- Carries the winding of a 24 V, 4 W valve coil, and the pins on which its wires end.
- Datum: coil axis, and the inner face of one yoke leg; the other leg is 20.7 mm away.
- A guide tube, 8.9 mm outside, passes through.
- Winding: 3,000 turns of wire, 0.18 mm over its enamel, up to 24.4 mm outside diameter.
- Three knurled pins of 1.3 mm stand radially at 2.5 mm pitch, 1.45 mm from the first yoke leg. The wires are wrapped on them from 16.5 mm off the axis.
- The start wire must not touch later layers.
- Afterwards hot resin is moulded around everything; this leaves room for 26 mm diameter, apart from the pins' support.
- Continuous duty, with a cut-out at 130 °C. Flame-retardant.
- 4,000 a year.

Wire space is the tight point. With a barrel 11.5 in diameter and flanges 15.9 apart, the window is 15.9 × 6.45 = 103 mm². In square packing 3,000 turns need 3,000 × 0.18² = 97 mm², so the winder must lay them neatly.

I mould it in PBT with 30% glass, V0 grade, which stands the heat of winding and resin. The bore is 9.1 at its narrow end. With 0.6° of draft for the core pin, the barrel's wall goes from 1.2 down to 1.0.

One flange is thin, 1.0 at its rim. The other is 3.25 to 3.4 thick, because it grows into a post 2.9 thick that carries the pins in holes 3.5 deep. The holes are 1.29, so the pins' knurls bite.

The bobbin is 20.5 ± 0.1 long, and I ask the yoke's designer to hold the gap between the legs to 20.7 ± 0.1. At worst both are 20.6, and the bobbin still goes in. At 20.7, just the gap, one that came out long would jam.

A slot 0.8 wide in the thick flange brings the start wire up below the face that later layers touch. It runs right down to the barrel, and 0.05 into it, so that it cuts through the corner's radius. If it started 0.8 higher, clear of that radius, the wire would lie on the face up to there, and about four later layers would touch it. Two slides form the winding space, the post and its holes.

CAD program (FreeCAD, mm):

```python
"""Bobbin. The post on its thick flange holds three pins; the start wire comes up in a slot from the barrel, clear of the later layers."""

from math import radians, tan
import FreeCAD as App
import Part
from FreeCAD import Vector

ROOT_R = 0.4  # inside corners of mouldings
DRAFT = 0.6
CAST_DRAFT = 1
COIL_BORE = 9.1
YOKE_T = 2
YOKE_IN = -13
YOKE_OUT = 11.7
BOBBIN_D = 25
BOBBIN_WALL = 1.2
BOBBIN_RIM = 1
BOBBIN_PLAY = 0.2  # between the yoke's legs
BOBBIN_L = YOKE_OUT - YOKE_IN - 2 * YOKE_T - BOBBIN_PLAY
POST_W, POST_T, POST_TOP, POST_DEPTH = 8, 2.9, 16.5, 3.5  # the pins' post on the bobbin's thick flange
THICK_ROOT = 3.4
THICK_RIM = 3.25
WIRE_SLOT = 0.8
SLOT_SINK = 0.05  # the slot runs so far into the barrel, through the corner's radius
LEAD_PITCH = 2.5
LEAD_D = 1.3
LEAD_GRIP = 0.01

r, barrel, rim = COIL_BORE / 2, COIL_BORE / 2 + BOBBIN_WALL, BOBBIN_D / 2
profile = [
    Vector(0, y, z)
    for y, z in [
        (r + BOBBIN_L * tan(radians(DRAFT)), 0), (rim, 0), (rim, THICK_RIM), (barrel, THICK_ROOT),
        (barrel, BOBBIN_L - BOBBIN_WALL), (rim, BOBBIN_L - BOBBIN_RIM), (rim, BOBBIN_L), (r, BOBBIN_L),
    ]
]
bobbin = Part.Face(Part.makePolygon(profile + profile[:1])).revolve(Vector(0, 0, 0), Vector(0, 0, 1), 360)
barrel_ends = [
    e for e in bobbin.Edges
    if isinstance(e.Curve, Part.Circle) and abs(e.Curve.Radius - barrel) < 1e-6
]
bobbin = bobbin.makeFillet(ROOT_R, barrel_ends)

post_root = (POST_W + 0.5) / 2
post_end = post_root - (POST_TOP - barrel) * tan(radians(CAST_DRAFT))
outline = [
    Vector(-post_root, barrel, 0), Vector(post_root, barrel, 0),
    Vector(post_end, POST_TOP, 0), Vector(-post_end, POST_TOP, 0),
]
post = Part.Face(Part.makePolygon(outline + outline[:1])).extrude(Vector(0, 0, POST_T))

wire_slot = Part.makeBox(WIRE_SLOT, rim, BOBBIN_RIM, Vector(-WIRE_SLOT / 2, barrel - SLOT_SINK, POST_T))

pin_holes = [
    Part.makeCylinder((LEAD_D - LEAD_GRIP) / 2, POST_DEPTH, Vector(x, POST_TOP, POST_T / 2), Vector(0, -1, 0))
    for x in (LEAD_PITCH, 0, -LEAD_PITCH)
]

result = bobbin.fuse(post).cut(wire_slot)
for hole in pin_holes:
    result = result.cut(hole)
result = result.removeSplitter()
Part.show(result)
```
